- Identifies an engine trolley; must stay readable for the trolley's life.
- Datum: middle of the front face of the trolley's front tube.
- Tube: 50 mm square, painted steel, with 4 mm outer corner radii, so the flat part of the face is 42 mm high. It is closed and must not be pierced.
- Along the tube the nearest neighbours are the handle's legs, 350 mm to either side.
- Load: none, but people and other trolleys brush past it.
- Environment: indoors, wiped with cleaner, some oil.
- 200 a year.

The tube must stay closed, so the plate is glued on and has no holes. Glue needs full contact, and that sets the height: 40 mm stays within the 42 mm flat, with 1 mm to spare at each edge. The length is free, and 105 mm gives a field wide enough for a few lines.

Aluminium 5052-H32 doesn't rust where its edge is scratched. It is left bare, so the text should be engraved to outlast wiping and oil.

At 1 mm thick it stands barely proud of the tube, so little can catch on it, yet it stays flat while the glue sets. The corners are rounded to 2 mm for the same reason. At 200 a year laser cutting is enough and a punch would not pay. The blanks are tumbled to take off the sharp edge.

The part in CadQuery (millimetres):

```python
"""Name plate."""

import cadquery as cq

NAME_PLATE = (105, 40, 1)


result = cq.Workplane("XY").rect(*NAME_PLATE[:2]).extrude(NAME_PLATE[2]).edges("|Z").fillet(2)
```
